A cable chain runs beside the right rail of our gantry robot and needs something to lie on.

Use these axes: x outward from the stand's side face, y to the rear from the stand's front, z up from the plane that the chain lies on.
- The stand's side member is 40 mm high, from z 8 to 48, with an 8 mm T-slot along z 28 that takes M6 slot nuts anywhere between y 80 and 620; nearer its ends, the frame's connectors are in their way.
- The chain is 60 mm wide, centred on x 72. Its fixed end is held by two M4 screws at x 52.5 and 91.5, y 66.
- At the same end a 26 mm conduit comes up from below, at x 72, y 66, and its cables pass into the chain.
- With the bridge right back, the chain's flat run ends at about y 732.

Chain and cables weigh less than 20 N. Hands come near the edges. Indoor use; 20 a year.

One bend is all this needs: a floor under the chain and a leg up the side of the stand. I laser-cut it from 3 mm 5052, which bends at a 3 mm inside radius without cracking.

The floor runs from y 44 to 745, so the flat run is still supported with the bridge right back. It reaches out to x 108, which is 6 mm past the chain's edge. The leg goes up to z 43 and has three 6.6 mm holes on the slot's line, at y 100, 350 and 600.

Strength is no issue: 20 N at 72 mm gives 1,440 N mm, spread over a bend 701 mm long, or about 1.4 MPa. The 3 mm keeps the long edge straight.

At the fixed end, a 27 mm hole lets the conduit through between the two 4.5 mm screw holes. The free corners are rounded to 5 mm for the hands.

The part in FreeCAD (millimetres):

```python
"""Y chain tray. About the stand's side and the face that the chain lies on."""

import math

import FreeCAD as App
import Part
from FreeCAD import Vector

UP = Vector(0, 0, 1)
LEFT = Vector(-1, 0, 0)


def pm(half, middle=0):
    return (middle - half, middle + half)


CLEAR = {3: 3.4, 4: 4.5, 5: 5.5, 6: 6.6, 8: 9}
BRACKET = 3
PROFILE = 40
WIDTH = 880
TOP = 950
HALF = PROFILE / 2
HIGH_Z = TOP - HALF
Y_CHAIN = {"pitch": 52, "height": 28, "start": (512, 40, 916), "screw": 19.5, "inlet": 27}
Y_TRAY_Y, Y_TRAY_W, Y_TRAY_TOP, Y_TRAY_SCREWS = (44, 745), 108, 945, (100, 350, 600)


def drill(part, d, way, points, depth):
    """Holes into a face that looks along way."""
    return part.cut([Part.makeCylinder(d / 2, depth, p, -way) for p in points])


def folded(y, width, height, t):
    """The section of a bent sheet."""
    inner, outer = t, 2 * t
    cx, cz = 2 * t, t  # centre of the bend

    def bend(r):
        k = r * math.sqrt(0.5)
        return Part.Arc(Vector(cx - r, y, cz), Vector(cx - k, y, cz - k), Vector(cx, y, cz - r)).toShape()

    def side(*points):
        return Part.makePolygon([Vector(x, y, z) for x, z in points]).Edges

    edges = [bend(outer)]
    edges += side((cx, -t), (width, -t), (width, 0), (cx, 0))
    edges += [bend(inner)]
    edges += side((t, cz), (t, height), (0, height), (0, cz))
    return Part.Face(Part.Wire(edges))


def free_corners(edges, t):
    """Where two cut edges of a sheet meet; they are rounded wherever a hand can meet them."""
    return [e for e in edges if isinstance(e.Curve, Part.Line) and math.isclose(e.Length, t, abs_tol=0.001)]


def span(pair):
    return pair[-1] - pair[0]


Y_TRAY_Z = Y_CHAIN["start"][2] - Y_CHAIN["height"] / 2

section = folded(Y_TRAY_Y[0], Y_TRAY_W, Y_TRAY_TOP - Y_TRAY_Z, BRACKET)
tray = section.extrude(Vector(0, span(Y_TRAY_Y), 0))
tray = tray.makeFillet(5, free_corners(tray.Edges, BRACKET))
tray = drill(tray, CLEAR[6], LEFT, [Vector(0, y, HIGH_Z - Y_TRAY_Z) for y in Y_TRAY_SCREWS], BRACKET)
x, y = Y_CHAIN["start"][0] - WIDTH / 2, Y_CHAIN["start"][1] + Y_CHAIN["pitch"] / 2
tray = drill(tray, CLEAR[4], UP, [Vector(sx, y, 0) for sx in pm(Y_CHAIN["screw"], x)], BRACKET)
tray = drill(tray, Y_CHAIN["inlet"], UP, [Vector(x, y, 0)], BRACKET)  # the conduit ends here

result = tray
Part.show(result)
```
